This ring stiffens a sheet trough that cradles an underwater vehicle, and ties the trough to an arch overhead. Angles count from the keel, lengths from the ring's front edge. The trough's outside radius is 126 mm and it ends at 112° each side; M5 screws come from inside it at 0° and ±38°, 11 and 29 mm along. The arch's legs seat at radius 134 mm from 108° to 131°, each held from outside by two M6 screws at 120°, also 11 and 29 mm along. Plastic guides inside the trough are held by M5 screws from outside at ±62° and ±102°, 12 mm along, with nuts in the guides. Foam floats pass 139 mm from the centre plane. In a snatch lift one ring may carry the whole 2,050 N. It lives in sea water; ten are needed a year.

The ring has to fill the 8 mm between trough and arch and offer threads to both. A strip of 8 mm 5052 sheet, 40 mm wide, is laser-cut, rolled to 126 mm inside radius and anodised. That wastes far less metal than milling a ring from plate.

It runs to 126° each side, past the arch's screws at 120° and short of the end of its seat at 131°. The M5 and M6 holes are tapped straight through, so the trough and the arch need no nuts behind the ring. M6 gets eight turns of thread in 8 mm. If one ring takes the whole lift, each of its four M6 screws carries 2,050 / 4 = 510 N.

The guides' screws pass through 5.5 mm holes. Their countersinks put the heads 0.2 mm below the surface, so nothing stands out into the 5 mm gap beside the floats.

The model, in CadQuery:

```python
"""Mid hoop."""

from math import cos, radians, sin
import cadquery as cq

SIDES = (-1, 1)
CLEAR = {3: 3.4, 4: 4.5, 5: 5.5, 6: 6.6, 8: 9}
CAGE_L = 825
CAGE_R = 123
CHANNEL_T = 3
HOOP_W, HOOP_T, HOOP_ARC = 40, 8, 126
CHANNEL_R = CAGE_R + CHANNEL_T
HOOP_R = CHANNEL_R + HOOP_T
HOOP_X = (0, 215, 586, CAGE_L - HOOP_W)
HOOP_HOLE_X = (11, 29)
HOOP_SCREW_ANGLES = (-38, 0, 38)
PAD_RAIL_ANGLE, PAD_SHEER_ANGLE = 62, 102
PAD_TAIL_X = 227
SUNK_HEAD, SUNK_BY = 11.2, 0.2  # ISO 10642 M5
SADDLE_ANGLE = 120


def around(angle, r):
    """A point of the hoop's profile, its angle measured from the keel."""
    return r * sin(radians(angle)), -r * cos(radians(angle))


def turned(tool, angle):
    """A tool that is drawn at the keel, turned round the cage's axis."""
    return tool.rotate((0, 0, 0), (1, 0, 0), angle)


PAD_ANGLES = [side * a for side in SIDES for a in (PAD_RAIL_ANGLE, PAD_SHEER_ANGLE)]
MID_HOOP_THREADS = [(5, HOOP_SCREW_ANGLES), (6, [side * SADDLE_ANGLE for side in SIDES])]

ring = (
    cq.Workplane("YZ")
    .moveTo(*around(-HOOP_ARC, HOOP_R))
    .threePointArc(around(0, HOOP_R), around(HOOP_ARC, HOOP_R))
    .lineTo(*around(HOOP_ARC, CHANNEL_R))
    .threePointArc(around(0, CHANNEL_R), around(-HOOP_ARC, CHANNEL_R))
    .close()
    .extrude(HOOP_W)
)

for d, angles in MID_HOOP_THREADS:
    drill = (
        cq.Workplane("XY", origin=(0, 0, -HOOP_R - 1))
        .pushPoints([(x, 0) for x in HOOP_HOLE_X])
        .circle(d / 2)
        .extrude(HOOP_T + 2)
    )
    for angle in angles:
        ring = ring.cut(turned(drill, angle))

head_r, hole_r = SUNK_HEAD / 2, CLEAR[5] / 2
countersink = (
    cq.Workplane("XZ", origin=(PAD_TAIL_X - HOOP_X[1], 0, -HOOP_R))
    .polyline([
        (0, -1),
        (head_r, -1),
        (head_r, SUNK_BY),
        (hole_r, SUNK_BY + head_r - hole_r),
        (hole_r, HOOP_T + 1),
        (0, HOOP_T + 1),
    ])
    .close()
    .revolve(360, (0, 0), (0, 1))
)
for angle in PAD_ANGLES:
    ring = ring.cut(turned(countersink, angle))

result = ring
```
